We need the pinion that takes a servo motor's torque to the shoulder gearbox of a large robot. Take the motor's mounting face as zero, positive toward the gearbox. The motor's hollow shaft has a 24 mm bore with its floor at −16 and its end at +20; a key 8 x 7 x 25 mm is centred at +2, and an M6 set screw presses opposite it at +12. Three gears of 75 teeth, module 1.5, 20° pressure angle, lie evenly round the axis at a centre distance of 69 mm, with their teeth from 150 to 168. On the way there the gearbox leaves a 50 mm bore from 22 to 147. Torque is 26 N m for long and 72 at peak, both ways, at up to 5,100 rpm, in oil. Yearly need: 1,000.

A centre distance of 69 mm with 75 teeth leaves 2 × 69 / 1.5 − 75 = 17 teeth. They are 20 mm wide, so they overlap the gears by 1 mm at each end, and 0.1 mm thin for backlash.

The three gears push evenly from all sides, so the tip needs no bearing although it stands 169 mm out. At peak each mesh carries 72 / 0.01275 / 3 = 1,880 N. I choose 16MnCr5, turned, hobbed, case-hardened and ground.

The shank is 23.96 mm, a close sliding fit with a keyway, and its 30 mm shoulder lands on the shaft's end. The 30 mm body clears the gearbox's bore by 10 mm all round. Behind the teeth it drops to a 21 mm neck, below their 21.75 mm root, so that hob and grinding wheel can run out. Torsion in the neck is 40 MPa at peak.

CAD program (CadQuery, mm):

```python
"""Pinion of the shoulder, axis A2. z = 0 is its shank's end, at -15 from the motor's mounting face; z runs toward the gearbox."""

import math
import cadquery as cq

PLAY = 0.04
LEAD = 0.5  # lead-in chamfers
KEYS = {5: (5, 3, 2.3), 6: (6, 3.5, 2.8), 8: (7, 4, 3.3)}  # DIN 6885 by width: height, depth in the shaft, in the hub
BACKLASH = 0.1

# the gear
module, teeth, width = 1.5, 17, 20
r = module * teeth / 2
tip = module * (teeth + 2)

# the motor's socket: the shaft's diameter, the key's width and length, and its middle along z
socket_d, key_width, key_length, key_at = 24, 8, 25, 17
SOCKET_DEPTH = 36
shaft_out = 20  # how far the motor's hollow shaft stands out

A2_FACE = -4
A2_SEAT = 24
gears = 119 + 3  # the reducer's body and the gap to its gears

reach = A2_SEAT - A2_FACE + gears + 19
end = reach + SOCKET_DEPTH - shaft_out - 1
start = end - width  # where the teeth begin
shank_end = SOCKET_DEPTH - 1
stem_end = end - 36

shank_r = (socket_d - PLAY) / 2
stem_r = 30 / 2
neck_r = (tip - 5 * module) / 2
tip_r = tip / 2


def polar(r, angle):
    return r * math.cos(math.radians(angle)), r * math.sin(math.radians(angle))


def flank(radius):
    """Half the angle that an involute tooth of 20 degrees fills at a radius."""
    base, involute = r * math.cos(math.radians(20)), lambda a: math.tan(a) - a
    return math.degrees((math.pi / 2 - BACKLASH / module) / teeth + involute(math.radians(20)) - involute(math.acos(min(base / radius, 1))))


# The turned blank, with a lead-in on each edge
blank = (
    cq.Workplane("XZ")
    .polyline(
        [
            (0, 0),
            (shank_r - LEAD, 0),
            (shank_r, LEAD),
            (shank_r, shank_end),
            (stem_r - LEAD, shank_end),
            (stem_r, shank_end + LEAD),
            (stem_r, stem_end - LEAD),
            (stem_r - LEAD, stem_end),
            (neck_r, stem_end),
            (neck_r, start),
            (tip_r - LEAD, start),
            (tip_r, start + LEAD),
            (tip_r, end - LEAD),
            (tip_r - LEAD, end),
            (0, end),
        ]
    )
    .close()
    .revolve(360, (0, 0, 0), (0, 1, 0))
)

# The gaps of the spur gear; a tooth points along +x
root, pitch = r - 1.25 * module, 360 / teeth
foot = max(root, r * math.cos(math.radians(20)))
radii = [foot + (tip_r + 0.2 - foot) * f for f in (0, 0.15, 0.4, 0.7, 1)]

gaps = cq.Workplane("XY", origin=(0, 0, start)).circle(tip_r + 2).moveTo(*polar(foot, -flank(foot)))
for k in range(teeth):
    rising = [polar(q, k * pitch - flank(q)) for q in radii]
    falling = [polar(q, k * pitch + flank(q)) for q in reversed(radii)]
    following = (k + 1) * pitch - flank(foot)
    gaps = (
        gaps.spline(rising[1:], includeCurrent=True)
        .lineTo(*falling[0])
        .spline(falling[1:], includeCurrent=True)
        .lineTo(*polar(root, k * pitch + flank(foot)))
        .lineTo(*polar(root, following))
        .lineTo(*polar(foot, following))
    )
gaps = gaps.close().extrude(width)

# The shaft's keyway, on its +x side
keyway = (
    cq.Workplane("YZ", origin=(socket_d / 2 - KEYS[key_width][1], 0, key_at))
    .slot2D(key_length, key_width, 90)
    .extrude(key_width)
)

result = blank.cut(gaps).cut(keyway)
```
